A cooking drum turns on a spindle that hangs below its firebox. This part holds the spindle's bearing housing to the firebox floor.

Datum: the drum's axis, at the part's lower face, which lies on the 2 mm floor sheet.

- Two 40 mm square ribs run along the floor, with inner faces 80 to each side of the axis.
- The housing comes from below: body Ø118, flange Ø156, six M8 screws on Ø138. The sheet is open to Ø158 there.
- A post with a Ø20 spigot stands 118 from the axis, midway between the ribs. It takes 2.5 kN sideways, 86 below the datum, in either direction.
- A sleeve of Ø123 stands on top, round the housing.

Drum and food weigh 150 kg. The drum's mouth runs on rollers 812 above the datum, so the spindle must stand true. 80 a year.

The spindle's squareness decides this part. An error of 0.1 mm across the housing's flange becomes 0.1 × 812 / 156 = 0.5 mm at the rollers, and welding easily pulls that much. So the blank is laser-cut from 12 mm stainless 304 and welded between the ribs first. The Ø118 bore and a seat of Ø158, 1 mm deep, are milled afterwards in the finished firebox.

The plate is 160 wide, to meet both ribs. It reaches 140 toward the post and 95 the other way, which leaves 12 mm of metal beyond the post's hole and 16 beyond the seat. That hole is 20.3, an easy fit for a spigot that gets welded.

Behind the seat 11 mm remain, all of it thread for the six M8 screws, or 1.4 diameters. They hang the drum's 1.5 kN with ease. A 0.5 chamfer at the bore's mouth leads the housing in.

The part in CadQuery (millimetres):

```python
"""Hub plate. It lies upside down: the cartridge is bolted to a seat in the face at z = PLATE."""

import cadquery as cq

PLATE = 12
RIB, RIB_Y, HUB_PLATE_X = 40, 100, (-140, 95)
CARTRIDGE_D = 118
CARTRIDGE_FLANGE = 156
CARTRIDGE_PCD = 138
CARTRIDGE_SPOT, CARTRIDGE_SUNK = CARTRIDGE_FLANGE + 2, 1  # its seat, spot-faced in the welded firebox
CARTRIDGE_M = 8
STAY_X = -118
STAY_SPIGOT = 20

x0, x1 = HUB_PLATE_X

plate = (
    cq.Workplane("XY")
    .box(x1 - x0, 2 * RIB_Y - RIB, PLATE, centered=(False, True, False))
    .translate((x0, 0, 0))
    .edges("|Z")
    .fillet(3)
)
plate = (
    plate.faces(">Z")
    .workplane(origin=(0, 0, PLATE))
    .pushPoints([(STAY_X, 0)])
    .hole(STAY_SPIGOT + 0.3)
)
plate = (
    plate.faces(">Z")
    .workplane(origin=(0, 0, PLATE))
    .cboreHole(CARTRIDGE_D, CARTRIDGE_SPOT, CARTRIDGE_SUNK)
)
plate = plate.edges(cq.selectors.RadiusNthSelector(-2)).edges(">Z").chamfer(0.5)
plate = (
    plate.faces(">Z")
    .workplane(origin=(0, 0, PLATE))
    .polarArray(CARTRIDGE_PCD / 2, 0, 360, 6)
    .hole(CARTRIDGE_M)
)

result = plate
```
